Fifty a year of this tube keep the electronics of an underwater vehicle dry at 200 m, where sea water presses with 2.0 MPa from outside and pushes the end blocks together with about 17 kN.

The blocks' shoulders stand 328 mm apart. From each a spigot reaches 16 mm in, 102.84 mm across, with 2.5 mm O-rings in 99 mm grooves between 2.5 and 10 mm from the shoulder, and an earthing spring behind them. Inside, heat from a tray leaves through soft pads, 102.8 mm across when free, which want to be squeezed by 0.4 mm and over which the tube slides at assembly. M4 tie rods pass outside, 63 mm from the axis.

External pressure decides the wall. I take 6061-T6 tube, 108 mm outside and 102 mm inside, because it also carries heat to the water. Hoop stress is 2.0 × 54/3 = 36 MPa. Without counting the end blocks' support, it buckles at 69,000/3.56 × (3/52.5)³ = 3.6 MPa, 1.8 times the load.

Both ends are faced and bored to 103 mm for 18 mm, which leaves 0.16 mm on the spigots and squeezes the O-rings 20%. The wall there is 2.5 mm and sees 43 MPa. A lead-in, 0.7 mm deep over 2 mm, keeps the mouth from cutting the rings.

Behind each seal bore a 3 mm ramp leads down to 102 mm, so the tube rides onto the pads instead of peeling them. It is hard anodised, with bare bands where the earthing springs press. The tie rods clear it by 7 mm.

The part in build123d (millimetres):

```python
"""Hull tube."""

from build123d import *

HULL_X = 202
BLOCK_L = 38
TUBE_D, TUBE_WALL, SEAL_BORE, SEAL_BORE_L, LEAD_IN, TUBE_RAMP = 108, 3, 103, 18, (0.7, 2), 3  # the ramp rides onto the tray's pads
TUBE_L = 2 * (HULL_X - BLOCK_L)
MIN = (Align.CENTER, Align.CENTER, Align.MIN)


def outline(corners, plane=Plane.XY):
    """A face through corners (x, y) or (x, y, radius)."""
    turn = sum(a[0] * b[1] - b[0] * a[1] for a, b in zip(corners, corners[1:] + corners[:1]))
    with BuildSketch(plane) as face:
        Polygon(*[c[:2] for c in (corners if turn > 0 else corners[::-1])], align=None)
        for x, y, r in (c for c in corners if len(c) > 2 and c[2]):
            fillet(face.vertices().sort_by_distance((x, y, 0))[0], r)
    return face.sketch


def turn(profile, mode=Mode.ADD):
    """Revolves a profile of (diameter, z) about z, closed to the axis."""
    ends = [(0, z) for d, z in (profile[-1], profile[0]) if d]
    revolve(outline([(d / 2, z) for d, z in profile] + ends, Plane.XZ), Axis.Z, mode=mode)


TUBE_MOUTH = [(SEAL_BORE + 2 * LEAD_IN[0], 0), (SEAL_BORE, LEAD_IN[1]), (SEAL_BORE, SEAL_BORE_L), (TUBE_D - 2 * TUBE_WALL, SEAL_BORE_L + TUBE_RAMP)]

with BuildPart() as tube:
    Cylinder(TUBE_D / 2, TUBE_L, align=MIN)
    turn(TUBE_MOUTH + [(d, TUBE_L - z) for d, z in TUBE_MOUTH[::-1]], Mode.SUBTRACT)

result = tube.part
```
